- Top of the flat water tank that slides under a mopping robot's tail. It closes the tank for good, and hangs and locks it in the robot.
- Datum: robot centre, on the tank's rim plane; x rearward, z up.
- Tank: ABS, rim 2 wide. Outer edge: front at x 74.3 (at 56.3 beyond y ±86.6), sides at y ±118, rear an arc of radius 149.
- Rails: x 62 to 84, y ±118.6 to ±121.9, top at z −0.5. The robot's ceiling is at z 3.2.
- Two sprung pips, 45° cones with a 1.6 tip at z 0.5, at x 82, y ±60.
- Stopper: silicone, neck 14.5 (hole 14), flange 20 x 2, pull tab reaching 21 forward, tether peg 4.5 thick (hole 4) and 22 behind. It must not stand proud.
- Pulled out rearward by two fingers, about 15 N. The robot's tail edge is at x 163.
- Holds 150 ml of water, watertight; 100,000 a year.

A permanent watertight joint between two ABS parts suggests ultrasonic welding, so the lid is ABS too. A tongue, 1.5 mm deep, locates it inside the rim. A ridge 0.4 mm high and 0.7 mm wide runs round above the rim's middle and melts into it.

The plate is 1.7 mm thick. Its sides reach 3.5 mm past the tank and run on the rails with 0.5 mm of float, so the tank can settle on the floor.

Two conical dimples, 1.2 mm deep, take the pips. Their 45° flanks let a firm pull lift the pips out; pads underneath keep 1.5 mm of material there.

The stopper lies in a bed 2.6 mm deep, so it ends 0.6 mm below the surface. A deeper well lets a fingertip under its tab.

The filler hole's lower edge hangs 3.1 mm below the plate. Alone, it would trap the air above it: over the tank's 134 cm², less what the bed, well and ribs take up, that is about 35 ml, so a level tank would take only about 115 ml. A 4 mm vent hole 18 mm to the side of the filler lets this air out, and the tank takes about 115 + 35 = 150 ml, with nothing to spare; so the vent's lower edge is flush with the plate's underside. Filled until water shows in the vent, the tank leaves under 2 ml in the bed and well, to be tipped out before it goes into the robot.

The stopper's designer is asked for a strap from the flange to the vent, 8 mm wide and 0.7 mm thick, its underside 1.8 mm above the flange's, with a peg 4.5 mm thick and 3 mm long. The vent then opens and shuts with the filler. The strap lies in a groove 0.8 mm deep, so it ends 0.1 mm below the surface, and the plate keeps 0.9 mm there.

At the tail a 40 mm wide tongue ends in a lip 5.8 mm deep, for two fingers. It stays inside the robot's edge.

CAD program (CadQuery, mm):

```python
"""Tank lid. Here x points forward and z counts from the floor; the tank's rim plane lies at z = 16.8."""

import math
import cadquery as cq

LEAN = math.tan(math.radians(0.6))  # draft of hidden walls, ribs and bosses
SLOPE = math.tan(math.radians(1))  # draft of deep boxes
SIDES = (1, -1)  # left, right
RECESS_X = -56
RECESS_MIDDLE_X = -74
RECESS_Y = 86
TANK_SPLIT = 16.8
TANK_TOP = 18.5
TANK_R = 149
TANK_Y = 118
TANK_WALL = 2
DIRECTOR_H, DIRECTOR_W, DIRECTOR_LEAN = 0.4, 0.7, 0.75  # energy director of the ultrasonic weld, drawn as moulded: it melts into the tank's rim
GRIP_X, GRIP_W, GRIP_FOOT = -161, 40, 11
RAIL_W = 3.5
DETENT_AT = (-82, 60)
DETENT_DEEP = 1.2
DETENT_TIP = 1.6
FILLER_AT = (-114, 0)
FILLER_D = 14
PLUG_TAB, PLUG_TETHER, TETHER_D = 21, 22, 4  # from the filler's centre
VENT_ASIDE, VENT_D, VENT_GROOVE = 18, 4, 0.8  # lets out the air above the filler hole's lower edge; a peg on the plug's strap shuts it


def polar(r, angle, x=0, y=0):
    return x + r * math.cos(math.radians(angle)), y + r * math.sin(math.radians(angle))


def rounded(points, r):
    """An anticlockwise polygon as the centres and radii of its corner arcs; inside corners have a negative radius."""
    points = [cq.Vector(*p) for p in points]
    corners = []
    for before, here, after in zip(points[-1:] + points[:-1], points, points[1:] + points[:1]):
        a, b = (before - here).normalized(), (after - here).normalized()
        turn = b.cross(a).z
        centre = here + (a + b) * (r / abs(turn))
        corners.append((centre.x, centre.y, math.copysign(r, turn)))
    return corners


def oblong(length, width, r, x=0, y=0):
    return [(x + u * (length / 2 - r), y + v * (width / 2 - r), r) for u, v in ((1, 1), (-1, 1), (-1, -1), (1, -1))]


def outline(corners, grow=0, z=0):
    """The line that a belt takes round the corner arcs, grown outward."""
    arcs = [(x, y, r + grow) for x, y, r in corners]
    pairs = list(zip(arcs, arcs[1:] + arcs[:1]))
    normals = [math.degrees(math.atan2(b[1] - a[1], b[0] - a[0]) - math.acos((a[2] - b[2]) / math.dist(a[:2], b[:2]))) for a, b in pairs]

    def on(arc, angle):
        return cq.Vector(*polar(arc[2], angle, *arc[:2]), z)

    edges = []
    for (a, b), come, go in zip(pairs, normals[-1:] + normals[:-1], normals):
        sweep = (go - come) % 360 - 360 * (a[2] < 0)
        edges += [cq.Edge.makeThreePointArc(on(a, come), on(a, come + sweep / 2), on(a, go)), cq.Edge.makeLine(on(a, go), on(b, go))]
    return cq.Wire.assembleEdges(edges)


def pad(corners, z0, z1, grow=0, lean=LEAN):
    """A drafted pad: true to its outline at z0, narrowing by lean toward z1."""
    if not lean:
        return cq.Solid.extrudeLinear(outline(corners, grow, z0), [], cq.Vector(0, 0, z1 - z0))
    return cq.Solid.makeLoft([outline(corners, grow, z0), outline(corners, grow - lean * abs(z1 - z0), z1)], True)


def cone(at, d, z0, z1, lean=LEAN):
    """A drafted boss or bore, d across at z0, narrowing by lean toward z1."""
    high = abs(z1 - z0)
    foot = cq.Vector(*at, min(z0, z1))
    if not lean:
        return cq.Solid.makeCylinder(d / 2, high, foot)
    low_r, high_r = d / 2, d / 2 - lean * high
    if z1 < z0:
        low_r, high_r = high_r, low_r
    return cq.Solid.makeCone(low_r, high_r, high, foot)


def level(z):
    return cq.Workplane("XY", origin=(0, 0, z))


def tank_plan(more=0):
    """Follows the recess in front and runs past the body's circle behind, where tank_body trims it."""
    nose, middle = RECESS_X - 0.3, RECESS_MIDDLE_X - 0.3
    return rounded([(nose, TANK_Y + more), (-180, TANK_Y + more), (-180, -TANK_Y - more), (nose, -TANK_Y - more), (nose, -RECESS_Y - 0.6), (middle, -RECESS_Y - 0.6), (middle, RECESS_Y + 0.6), (nose, RECESS_Y + 0.6)], 4.4)


def tank_body(z0, z1, grow=0, lean=SLOPE, more=0):
    body = cq.Workplane(obj=pad(tank_plan(more), z0, z1, grow, lean))
    return body.intersect(cq.Workplane(obj=cone((0, 0), 2 * (TANK_R + grow + more / 2), z0, z1, lean)))


FILLER_SEAT = TANK_TOP - 2.6


def make_tank_lid():
    x, dimples = FILLER_AT[0], [(DETENT_AT[0], s * DETENT_AT[1]) for s in SIDES]
    bed, well = [(x - PLUG_TETHER, 0, 5), (x, 0, 11.3)], oblong(20, 18, 6, x + PLUG_TAB + 0.5)  # for the plug with its tether; for a fingertip under its tab

    lid = tank_body(TANK_SPLIT, TANK_TOP, 0, 0, RAIL_W)  # its edges run on the chassis's rails

    # tongue of the weld
    tongue = tank_body(TANK_SPLIT, TANK_SPLIT - 1.5, -TANK_WALL - 0.1).cut(tank_body(TANK_SPLIT, TANK_SPLIT - 1.5, -TANK_WALL - 1.4, 0))
    director = tank_body(TANK_SPLIT, TANK_SPLIT - DIRECTOR_H, (DIRECTOR_W - TANK_WALL) / 2, DIRECTOR_LEAN).cut(
        tank_body(TANK_SPLIT, TANK_SPLIT - DIRECTOR_H, -(DIRECTOR_W + TANK_WALL) / 2, -DIRECTOR_LEAN)
    )
    lid = lid.union(tongue).union(director)

    grip = level(TANK_SPLIT).center(GRIP_X + 10, 0).rect(20, GRIP_W).extrude(TANK_TOP - TANK_SPLIT).edges("|Z").fillet(3)
    # two fingers hook behind this lip
    draft = 2 * LEAN * (TANK_SPLIT - GRIP_FOOT)
    lip = (
        level(TANK_SPLIT)
        .center(GRIP_X + 1, 0)
        .rect(1.8, GRIP_W - 6)
        .workplane(offset=GRIP_FOOT - TANK_SPLIT)
        .rect(1.8 - draft, GRIP_W - 6 - draft)
        .loft(ruled=True)
    )
    lid = lid.union(grip).union(lip)

    lid = (
        lid.union(cq.Workplane(obj=pad(bed, TANK_SPLIT, FILLER_SEAT - 2.2, 1.7)))
        .union(cq.Workplane(obj=pad(well, TANK_SPLIT, FILLER_SEAT - 4.2, 1.7)))
        .union(level(TANK_SPLIT).pushPoints(dimples).circle(2.5).extrude(-1))
    )
    lid = (
        lid.cut(cq.Workplane(obj=pad(bed, TANK_TOP, FILLER_SEAT, 0, 0)))
        .cut(cq.Workplane(obj=pad(well, TANK_TOP, FILLER_SEAT - 2.5)))
        .cut(level(TANK_TOP).center(x + PLUG_TAB / 2, 0).rect(PLUG_TAB, 12).extrude(FILLER_SEAT - TANK_TOP))
    )
    lid = lid.cut(level(10).center(*FILLER_AT).circle(FILLER_D / 2).extrude(FILLER_SEAT - 10))
    lid = lid.cut(level(10).center(x - PLUG_TETHER, 0).circle(TETHER_D / 2).extrude(FILLER_SEAT - 10))

    # groove for the plug's strap, and the vent
    lid = lid.cut(level(TANK_TOP).center(x, VENT_ASIDE / 2).slot2D(VENT_ASIDE + 9, 9, 90).extrude(-VENT_GROOVE))
    lid = lid.cut(level(10).center(x, VENT_ASIDE).circle(VENT_D / 2).extrude(TANK_TOP - 10))

    for p in dimples:
        lid = lid.cut(cq.Workplane(obj=cone(p, DETENT_TIP + 0.1, TANK_TOP - DETENT_DEEP, TANK_TOP, -1)))
    return lid


result = make_tank_lid()
```
